A two-blade folding propeller needs a hub that joins it to a steel shaft and lets each blade swing back at least 90° when the drone is put away. Taking the shaft's shoulder as zero, the knurled shaft end is 1.7 mm in diameter and 5 mm high, with a groove 1.4 mm in diameter at 1.3 mm for a 1.4 × 3 mm retaining screw. The blade roots are 6 mm round and 2.1 mm thick with a 3.2 mm eye, centred at 4.85 mm; a separate link, held by 1.4 mm screws, ties the blade pivots together on top, 6.2 mm either side of the axis. At 8,500 rpm each blade pulls outward with about 20 N, and the hub passes 6.8 mN m; it must survive crashes.

Crashes and a 20 N pull at each blade call for a tough plastic, so the hub is moulded in nylon.

Two 3 mm posts carry the blades. They stand 2.3 mm above the plate for a 2.1 mm root, so the link can be screwed down hard and the blades still swing with 0.2 mm of play. The link also holds the post tops against the pull. A block between the posts stops the folded blades, and is cut back to leave 0.7 mm round each root.

The 1.65 mm bore is pressed on the knurled shaft and is blind, closed by 1 mm of plastic on top. A flat on the neck lies 0.2 mm nearer the bottom of the groove than the retaining screw is long, so the screw's tip reaches the groove before its head touches. That cross hole is the only feature that needs a slide.

CAD program (FreeCAD, mm):

```python
"""Hub. The block between the posts stops the folded blades. The shaft's shoulder lies at z = 17."""

from math import radians, tan
import FreeCAD as App
import Part
from FreeCAD import Vector

SIDES = (1, -1)
PLAY = 0.1
GRIP = 0.05
DRAFT = 1.0
ARM_PILOT = 1.1
SHAFT_END_D = 1.7
SHAFT_TOP = 22
SHAFT_GROOVE_D = 1.4
NECK_Z, NECK_D, NECK_SCREW_Z, PLATE_Z, BLADE_Z, ROOT_T = 17, 6.2, 18.3, 19, 21.85, 2.1
HUB_W = 6.4
HUB_BLOCK = 2.9
POST_X = 6.2
POST_D = 3
PLATE_TOP, POST_TOP = BLADE_Z - ROOT_T / 2 - PLAY, BLADE_Z + ROOT_T / 2 + PLAY
BLADE_ROOT_D = 6


def rise(run, angle):
    return abs(run) * tan(radians(angle))


def rect(x0, x1, y0, y1, z, inset=0.0):
    """The closed rectangle at height z, moved inward by inset."""
    x0, x1, y0, y1 = x0 + inset, x1 - inset, y0 + inset, y1 - inset
    return Part.makePolygon([Vector(x0, y0, z), Vector(x1, y0, z), Vector(x1, y1, z), Vector(x0, y1, z), Vector(x0, y0, z)])


def slot(length, width, z):
    """The face of a slot along x at height z, with length between its arcs' centres."""
    x, r = length / 2, width / 2
    return Part.Face(Part.Wire([
        Part.LineSegment(Vector(-x, -r, z), Vector(x, -r, z)).toShape(),
        Part.Arc(Vector(x, -r, z), Vector(x + r, 0, z), Vector(x, r, z)).toShape(),
        Part.LineSegment(Vector(x, r, z), Vector(-x, r, z)).toShape(),
        Part.Arc(Vector(-x, r, z), Vector(-x - r, 0, z), Vector(-x, -r, z)).toShape(),
    ]))


HUB_SCREW_L = 3
NECK_FLAT = SHAFT_GROOVE_D / 2 + HUB_SCREW_L - 0.2  # the screw's tip reaches the groove before its head seats

posts = [(s * POST_X, 0) for s in SIDES]

plate = slot(2 * POST_X, HUB_W, PLATE_Z).extrude(Vector(0, 0, PLATE_TOP - PLATE_Z))
neck = Part.makeCylinder(NECK_D / 2, PLATE_Z - NECK_Z, Vector(0, 0, NECK_Z))
flat = Part.makeLoft([
    rect(-1.5, 1.5, 1.5, NECK_FLAT, PLATE_TOP),
    rect(-1.5, 1.5, 1.5, NECK_FLAT, NECK_Z, rise(PLATE_TOP - NECK_Z, DRAFT)),
], True, True)

block = Part.makeBox(2 * HUB_BLOCK, HUB_W - 0.6, POST_TOP - PLATE_TOP, Vector(-HUB_BLOCK, -HUB_W / 2 + 0.3, PLATE_TOP))
block = block.makeFillet(0.5, [e for e in block.Edges if e.BoundBox.ZLength > 1])
for x, y in posts:  # room for the gate mark on each blade's root
    block = block.cut(Part.makeCylinder(BLADE_ROOT_D / 2 + 0.7, ROOT_T + 2, Vector(x, y, PLATE_TOP - 0.5)))

pins = [Part.makeCylinder(POST_D / 2, POST_TOP - PLATE_TOP, Vector(x, y, PLATE_TOP)) for x, y in posts]
part = plate.multiFuse([neck, flat, block] + pins).removeSplitter()

holes = [Part.makeCylinder(ARM_PILOT / 2, POST_TOP - PLATE_Z, Vector(x, y, PLATE_Z)) for x, y in posts]
holes.append(Part.makeCylinder((SHAFT_END_D - GRIP) / 2, SHAFT_TOP - NECK_Z, Vector(0, 0, NECK_Z)))
holes.append(Part.makeCylinder(ARM_PILOT / 2, HUB_W, Vector(0, 0, NECK_SCREW_Z), Vector(0, 1, 0)))
for hole in holes:
    part = part.cut(hole)

result = part.removeSplitter()
Part.show(result)
```
